This is the torso plate of a small two-wheeled toy figure that pupils bolt together. Everything else hangs on it. Positions are x from the centre line and z from a datum level 4 mm above the table, in mm.

- M3 screws at: front skids (±35, 5); battery posts (±5, 5) and (±5, 75); wheel-drive brackets (±15 and ±25, at 5 and 55); arm-motor brackets (-25 and -35, at 65 and 115); left shoulder bracket (25 and 35, 105); neck (±5, 105).
- Other models use the same plate, so it needs the full 10 mm grid and fixing points on both centre lines.
- Room: x within ±39.8, z from -2 to 132.
- A 20 N shove acts backwards on the head at z = 175 while the wheels are held. Count on no help from the parts behind the plate between z = 55 and 65.
- At most 40 g.
- 20,000 a year, for indoor use by children.

The shove decides the material. At z = 60 it gives 20 N × 115 mm = 2,300 N mm. Nine 3.2 mm holes leave 49.2 mm of a 78 mm width, so a 2 mm plate sees 70 MPa. ABS of that thickness would yield. FR4 laminate carries it several times over and weighs about 31 g; 1.2 mm steel would weigh 78 g and break the mass limit.

The plate is 78 × 118 mm, which leaves 4 mm from the outer holes' centres to the edge and stays inside the room on every side. It has nine columns and thirteen rows. Eight columns and twelve rows lie on the 10 mm grid and take all the listed screws. The column at x = 0 and the row at z = 60 are the centre lines for other models; they leave 1.8 mm of laminate between neighbouring holes.

Holes are drilled in the panel and the outline is routed, with 1 mm corners, so the dense pattern needs no piercing die.

The model, in CadQuery:

```python
"""Main frame, drawn flat: the brief's z runs along Y here, from the same datum, and the thickness rises along Z from the back face at Z = 0."""

import cadquery as cq

HOLE = 3.2
MARGIN = 4
PLATE = 2
CORNER = 1
COLUMNS = (-35, -25, -15, -5, 0, 5, 15, 25, 35)
ROWS = (5, 15, 25, 35, 45, 55, 60, 65, 75, 85, 95, 105, 115)
MAIN_HOLES = [(x, z) for x in COLUMNS for z in ROWS]


def frame_outline(holes):
    """Middle and size of a frame that reaches one margin past its holes."""
    xs, ys = zip(*holes)
    return ((min(xs) + max(xs)) / 2, (min(ys) + max(ys)) / 2), (max(xs) - min(xs) + 2 * MARGIN, max(ys) - min(ys) + 2 * MARGIN)


holes = MAIN_HOLES

middle, size = frame_outline(holes)
result = (
    cq.Workplane("XY")
    .center(*middle)
    .rect(*size)
    .extrude(PLATE)
    .edges("|Z")
    .fillet(CORNER)
    .cut(cq.Workplane("XY").pushPoints(holes).circle(HOLE / 2).extrude(PLATE))
)
```
